A deck for the autopilot and radios inside a drone's body. The datum is the centre of four M3 posts at 58 (x) x 68 (y) mm, y aft; the deck rests on their tops and is screwed from above.

It carries:
- an autopilot, 44 x 84 mm, 33 g, centred at y = -1, on four soft pads, 12 x 12, at 28 x 64 centres
- a radio, 57 x 30, 15 g, at y = 60
- a receiver, 11 x 22, 2 g, at x = -30, y = 0

These units are stuck on with tape. A carbon tube at the same height ends at y = -49. The deck goes in from above through a hatch that is 94 mm wide at the front posts and narrows to about 78 at y = 77. The power board below needs air, and the deck comes off to reach it. Loads reach 4 g. We build 500 aircraft a year, with one in each.

Everything on the deck weighs 50 g, or 2 N at 4 g, so strength doesn't decide. It needs a flat, light face that tape sticks to and that doesn't conduct. Laser-cut plywood, 3 mm thick, gives that.

The deck is 72 mm wide. That just holds the receiver, whose outer edge lies 35.5 mm from the centre, and passes the hatch at its narrow end. It runs from y = -45, 4 mm behind the carbon tube, to y = 77, 2 mm past the radio. The radio overhangs the rear posts, but it weighs only 15 g.

Four 3.4 mm holes match the posts and clear the autopilot's sides. Under the autopilot a window of 38 x 46 mm saves weight and lets air rise from the board. It stops 3 mm short of the pads, so each pad rests fully on wood.

The part in build123d (millimetres):

```python
"""Avionics shelf.

y runs aft from the aircraft's nose, so the centre of the four posts lies at y = 548; z = 0 is the underside, which rests on them.
"""

from build123d import *

PLY = 3
BOARD_Y = 548
BOARD_HOLES = (58, 68)
SHELF_Y = (503, 625)
SHELF_W = 72
M3_CLEAR = 3.4
AUTOPILOT, AUTOPILOT_Y = (44, 84, 12), 547
PAD, PADS = (12, 12, 5), (28, 64)

with BuildPart() as shelf:
    with BuildSketch():
        with Locations((0, sum(SHELF_Y) / 2)):
            RectangleRounded(SHELF_W, SHELF_Y[1] - SHELF_Y[0], 5)
        with Locations((0, BOARD_Y)), GridLocations(*BOARD_HOLES, 2, 2):
            Circle(M3_CLEAR / 2, mode=Mode.SUBTRACT)
        with Locations((0, AUTOPILOT_Y)):
            RectangleRounded(AUTOPILOT[0] - 6, PADS[1] - PAD[1] - 6, 5, mode=Mode.SUBTRACT)
    extrude(amount=PLY)

result = shelf.part
```
